When a servo motor loses power, six springs squeeze this disc with 153 N between a moving and a fixed plate, both nickel plated, and it must then hold the shaft against 1.2 Nm. From the moving plate's face, z = 0, the plates stand 3.12 mm apart when released and need 0.12 mm of that as travel; the fixed plate has a 26 mm bore, three spacers between the plates leave a circle 37 mm across, and the shaft's hub, from z = 0.5 to 7.5, has 18 straight-flanked teeth of 25 degrees, 18 mm across at the pitch circle and 19 mm over the tips. The disc slides on the hub, rock there should stay under half a degree, and 20,000 are made a year.

Torque is friction times force times radius on two faces, so the lining goes as far out as the spacers allow: 36 mm outside and 29 mm inside. At a friction of 0.4 that gives 2.0 Nm, and at 0.28 still 1.4 Nm. Pressure is 153/357 = 0.43 MPa.

Phenolic lining compound serves as both lining and hub, so there is no bond to fail. It is hot-pressed, then faced on both sides to 3 mm, as this thickness sets the brake's gap. Inside the lining the web is recessed 0.3 mm on each side, so only the ring touches.

The web alone would give a spline 2.4 mm long. A 24 mm collar, which enters the fixed plate's bore, makes it 4.2 mm, with a lead-in for the hub. The teeth are broached, because moulded ones would vary too much for 0.06 mm of play, which is 0.4 degrees.

The model, in FreeCAD:

```python
"""Friction disc."""

import math
import FreeCAD as App
import Part
from FreeCAD import Vector

ROOT_R = 0.6
LEAD_IN = 0.3
DISC_D, DISC_T, LINING_BORE, DISC_RECESS, DISC_COLLAR_D, DISC_COLLAR_H, DISC_LEAD_IN = 36, 3, 29, 0.3, 24, 1.5, 0.5
SPLINE_TEETH, SPLINE_D, SPLINE_FLANK, SPLINE_PLAY = 18, 18, 25, 0.06
DISC_SPLINE = (17, 19.4)


def slope(length, angle):
    return length * math.tan(math.radians(angle))


def half_section(*points):
    """Face of (radius, z) points, to be revolved about z; a third number rounds that corner."""
    corners = [Vector(p[0], 0, p[1]) for p in points]
    bends = []
    for i, p in enumerate(points):
        if len(p) == 3:
            before = (corners[i - 1] - corners[i]).normalize()
            after = (corners[(i + 1) % len(corners)] - corners[i]).normalize()
            half = before.getAngle(after) / 2
            setback = p[2] / math.tan(half)
            middle = (before + after).normalize() * (p[2] / math.sin(half) - p[2])
            bends.append((corners[i] + before * setback, corners[i] + middle, corners[i] + after * setback))
        else:
            bends.append((corners[i],))
    edges = []
    for i, bend in enumerate(bends):
        edges.append(Part.LineSegment(bends[i - 1][-1], bend[0]).toShape())
        if len(bend) == 3:
            edges.append(Part.Arc(*bend).toShape())
    return Part.Face(Part.Wire(edges))


def spline(diameters, play):
    """Straight-flanked teeth between two diameters; at the pitch circle a tooth is so much thicker than half the pitch."""
    flank = [(d / 2, math.pi * SPLINE_D / SPLINE_TEETH / 4 + play / 2 - slope((d - SPLINE_D) / 2, SPLINE_FLANK)) for d in diameters]
    tooth = [(x, -y) for x, y in flank] + flank[::-1]
    points = [App.Rotation(Vector(0, 0, 1), 360 / SPLINE_TEETH * k).multVec(Vector(x, y, 0)) for k in range(SPLINE_TEETH) for x, y in tooth]
    return Part.Face(Part.makePolygon(points + points[:1]))


def friction_disc_blank():
    """The lining, a thinner web, and a collar with a lead-in that lengthens the spline."""
    lining, r, collar, top, mouth = LINING_BORE / 2, DISC_D / 2, DISC_COLLAR_D / 2, DISC_T + DISC_COLLAR_H, DISC_SPLINE[0] / 2
    section = half_section((0, DISC_RECESS), (lining - DISC_RECESS, DISC_RECESS), (lining, 0), (r, 0), (r, DISC_T), (lining, DISC_T), (lining - DISC_RECESS, DISC_T - DISC_RECESS),
                           (collar, DISC_T - DISC_RECESS, ROOT_R), (collar - LEAD_IN, top), (mouth + DISC_LEAD_IN, top), (mouth - DISC_LEAD_IN, top - 2 * DISC_LEAD_IN),
                           (0, top - 2 * DISC_LEAD_IN))
    return section.revolve(Vector(0, 0, 0), Vector(0, 0, 1), 360)


disc = friction_disc_blank()
disc = disc.cut(spline(DISC_SPLINE, SPLINE_PLAY / 2).extrude(Vector(0, 0, DISC_T + DISC_COLLAR_H)))

result = disc.removeSplitter()
Part.show(result)
```
